An electronics box on a robot's column needs its lid. The box is folded steel, 220 x 190 mm outside. From its centre, M6 threads lie at x = ±102.5 and y = ±87.5, one in each corner. A flat rubber gasket lies on the rim: 2 mm thick, 10 mm wide along the sides, to be pressed to 1.6 mm.

The hall has dust and now and then a splash of drink. The lid comes off only for repairs. Fitters lean on it, so it mustn't dent onto the circuit board. Nothing limits its height outward. We build 300 boxes a year.

There are only four screws, up to 205 mm apart, and the gasket must be pressed between them too. So the lid needs stiffness more than strength. It is a flat plate of 4 mm S235, as cold-rolled DC01 is normally sold only up to 3 mm; stiffness goes with the cube of thickness, so it bends an eighth as much as 2 mm sheet. That also keeps a leaning hand off the board. A gasket of solid rubber would still be too stiff for this lid. Squeezed to 1.6 mm, rubber of 60 Shore A pushes back with about 1 MPa, or 3 N on each millimetre along the box's wall, which is 3 mm thick. Half the lid, 95 mm wide, would bow by about 0.65 mm over 205 mm, and there is only 0.4 mm of squeeze to lose. So the gasket's designer is asked for soft closed-cell rubber, also 2 mm thick, that pushes back with about 0.05 MPa; the lid then bows by 0.03 mm. The screws would crush rubber this soft, so round each of them a small M6 washer, 1.6 mm thick and 11 mm across, must lie between box and lid. The parts list still lacks these washers, so the box's designer is asked to add four. For these the gasket's designer is asked for four 11 mm holes. A plain washer, 12 mm across in a 13 mm hole, would leave only 1 mm of rubber to the edges of the 15 mm bar in each corner of the box; the small one leaves 2 mm. Whether the rubber is tight midway between two screws, and beside the washers, should be tested with water.

The plate is 220 × 190 mm, flush with the box, so no edge sticks out to catch a cable. Its corners are rounded to 4 mm. Four 6.6 mm holes sit over the threads.

A flat blank needs no folding. It is cut by laser, tumbled to take off the sharp edges, and painted.

CAD program (CadQuery, mm):

```python
"""Converter lid."""

import cadquery as cq

CLEAR = {3: 3.4, 4: 4.5, 5: 5.5, 6: 6.6, 8: 9, 10: 11, 12: 13.5, 16: 17.5, 20: 22, 24: 26}  # ISO 273


def plate(width, length, t, holes=(), r=4):
    """A rectangle cut from sheet, with round holes of (diameter, places)."""
    blank = cq.Workplane("XY").rect(width, length).extrude(t).edges("|Z").fillet(r)
    for d, places in holes:
        blank = blank.cut(cq.Workplane("XY").pushPoints(places).circle(d / 2).extrude(t))
    return blank


def grid(xs, ys):
    return [(x, y) for x in xs for y in ys]


def both(size):
    return -size, size


LID_T = 4  # stiff enough for a gasket of soft closed-cell rubber, not of solid
BOX_CORNER_W = 15  # stock bar, square
BOX_CORNER_H = 15


def box_corners(width, length):
    return grid(both((width - BOX_CORNER_W) / 2), both((length - BOX_CORNER_W) / 2))


CONVERTER_W = 220
CONVERTER_H = 190

result = plate(CONVERTER_W, CONVERTER_H, LID_T, [(CLEAR[6], box_corners(CONVERTER_W, CONVERTER_H))])
```
